Ahead of a drone's body, two struts hold a plate from which a camera hangs on rubber dampers. This is that fixed plate. Origin in the middle of the dampers, y toward the body.

- Struts lie on top along y at x = ±49, 6 mm wide, with M3 threads at y = 24 and -12. They end at y = -34, short of the front dampers, and are cut away 3 mm deep over the rear ones.
- Four damping balls at (±49, ±49) snap into 7 mm holes in a 2 mm plate. Their lips are 10 mm across.
- A safety tie passes through each ball and round the plate's edge beside it, on the x side. Its loop is 8 mm wide inside.
- The camera weighs up to 0.8 kg and hangs at y = -18; with no other payload the drone weighs 8.3 kg and lifts up to 256 N, which makes the camera's pull 3.1 times its weight.
- Rain and vibration.

Annual quantity: 120.

The dampers set the thickness at 2 mm, and the load is small: 0.8 kg at 3.1 times its weight is 24.3 N, of which each front damper takes 24.3 x 67 / 98 / 2 = 8.3 N. Phenolic laminate carries that easily, and a router cuts the outline and all holes from sheet.

The plate is 114 mm square over its ears. Each damper's centre lies 8 mm from the edge, which fits the tie's loop and leaves 4.5 mm of laminate beside the hole.

The two sides stay straight, because the struts run along them and their screws need the material. Front and rear carry nothing between the ears, so both edges are drawn in by 12 mm. The inner corners have a 5 mm radius, which avoids a sharp start for a crack.

Four 3.4 mm holes take the strut screws. The middle stays closed and keeps the two struts square to each other.

The part in CadQuery (millimetres):

```python
"""Gimbal plate."""

import cadquery as cq

QUARTERS = [(1, -1), (1, 1), (-1, 1), (-1, -1)]  # signs of x and y
CLEAR = {3: 3.4, 4: 4.5}  # clearance holes
PLATE_R = 5
CAGE = (110, 250)
CAGE_T = 2
BAR = 8
CAGE_POST = (CAGE[0] / 2 - CAGE_T - BAR / 2, CAGE[1] / 2 - CAGE_T - BAR / 2)
GIMBAL_Y = -220
DAMPER_XY = 49
GIMBAL_T = 2
DAMPER_NECK = 7
DAMPER_EAR = 8
STRUT_SCREW_Y = (-196, -232)


def four(x, y):
    return [(sx * x, sy * y) for sx, sy in QUARTERS]


DAMPERS = four(DAMPER_XY, DAMPER_XY)
STRUT_SCREWS = [(side * CAGE_POST[0], y - GIMBAL_Y) for side in (1, -1) for y in STRUT_SCREW_Y]


def damper_plate(waist_x, waist_y, thickness):
    """A plate with an ear for each damper, drawn in between the ears."""
    edge, mouth = DAMPER_XY + DAMPER_EAR, DAMPER_XY - DAMPER_EAR
    plate = (
        cq.Workplane("XY")
        .rect(2 * edge, 2 * edge)
        .extrude(thickness)
        .edges("|Z")
        .fillet(DAMPER_EAR)
    )
    for turn, waist in ((0, waist_x), (180, waist_x), (90, waist_y), (270, waist_y)):
        if waist:
            notch = (
                cq.Workplane("XY")
                .polyline([(edge, -mouth), (edge, mouth), (edge - waist, mouth - waist), (edge - waist, waist - mouth)])
                .close()
                .extrude(thickness)
                .rotate((0, 0, 0), (0, 0, 1), turn)
            )
            plate = plate.cut(notch)
    return (
        plate.edges("|Z")
        .filter(lambda e: min(abs(e.Center().x), abs(e.Center().y)) < DAMPER_XY - 1)
        .fillet(PLATE_R)
        .faces(">Z")
        .workplane(origin=(0, 0, 0))
        .pushPoints(DAMPERS)
        .hole(DAMPER_NECK)
    )


result = (
    damper_plate(0, 12, GIMBAL_T)
    .faces(">Z")
    .workplane(origin=(0, 0, 0))
    .pushPoints(STRUT_SCREWS)
    .hole(CLEAR[3])
)
```
